A pool cleaner needs lift high in its hull so that it rights itself under water. Two of these pieces sit on the outlet duct's plate, one each side of the duct, and each must lift at least 2 N.

Measure from the duct's axis and the plate's top. Two towers stand at 37 mm to each side and 70 mm out. They are 20 mm high and 13.3 mm across at the foot, tapering 0.6° a side, with a 1.5 mm radius round the foot. The room runs from 44 to 94.7 mm out and 110 mm to each side, with 30 mm of height at the lowest corner of the hull. It is flooded to 3 m depth with chlorinated water and must stay put when the machine tumbles. Yearly need: 20,000.

To lift 2 N the part must displace a little over 0.2 litres with almost no weight, and it may not soak. Moulded closed-cell foam does both, and the mould forms the holes as well.

The block is 190 × 48 × 29 mm, which fills most of the room and leaves at least 1 mm under the hull. After the holes it holds about 250 cm³. At a density of 0.1 it lifts 0.25 × 0.9 × 9.81 = 2.2 N.

It holds itself. Its two holes start at 12.8 mm and narrow at the same 0.6° as the towers, so the foam grips them with about 0.5 mm of squeeze over most of their height. A 45° lead-in, 16.4 mm wide at the mouth, guides it on and clears the radius at each tower's foot. The sides lean by 1° to leave the mould.

CAD program (FreeCAD, mm):

```python
"""Hull float. It grips two towers on the duct.

Its origin lies on the plate's top, 8 mm out from the duct's axis; y points outward and z up.
"""

import math
import FreeCAD as App
import Part
from FreeCAD import Vector

WALL = 3
DRAFT = 0.6  # degrees; deep walls, bosses and bores lean by it
CORNER = WALL / 2
TOWER_D, HULL_FLOAT = 13.4, (95, 38, 86, 29)  # half length, from and to along y, height
BOX_FEET = [(x, y) for x in (-37, 37) for y in (-62, 62)]
Z = Vector(0, 0, 1)


def tan(degrees):
    return math.tan(math.radians(degrees))


def peg(at, way, d, length, draft=DRAFT):
    """A round boss or hole of diameter d at its start, which narrows along way by the draft."""
    return Part.makeCone(d / 2, d / 2 - length * tan(draft), length, Vector(*at), way)


def oblong(x0, x1, y0, y1, r, z):
    """The outline of a rectangle with corners of radius r, at height z."""
    return Part.Wire([
        Part.makeLine(Vector(x0 + r, y0, z), Vector(x1 - r, y0, z)),
        Part.makeCircle(r, Vector(x1 - r, y0 + r, z), Z, 270, 360),
        Part.makeLine(Vector(x1, y0 + r, z), Vector(x1, y1 - r, z)),
        Part.makeCircle(r, Vector(x1 - r, y1 - r, z), Z, 0, 90),
        Part.makeLine(Vector(x1 - r, y1, z), Vector(x0 + r, y1, z)),
        Part.makeCircle(r, Vector(x0 + r, y1 - r, z), Z, 90, 180),
        Part.makeLine(Vector(x0, y1 - r, z), Vector(x0, y0 + r, z)),
        Part.makeCircle(r, Vector(x0 + r, y0 + r, z), Z, 180, 270),
    ])


def float_holes(high):
    """They grip the towers, and their lead-ins clear the radii at the towers' feet."""
    return [c for x, y in BOX_FEET if y > 0
            for c in (peg((x, y, 0), Z, TOWER_D - 0.6, high), peg((x, y, 0), Z, TOWER_D + 2 * CORNER, 2 * CORNER, 45))]


half, y0, y1, high = HULL_FLOAT
inset = high * tan(1)
foam = Part.makeLoft([
    oblong(-half, half, y0, y1, 6, 0),
    oblong(-half + inset, half - inset, y0 + inset, y1 - inset, 6 - inset, high),
], True, True)
for hole in float_holes(high):
    foam = foam.cut(hole)

result = foam
Part.show(result)
```
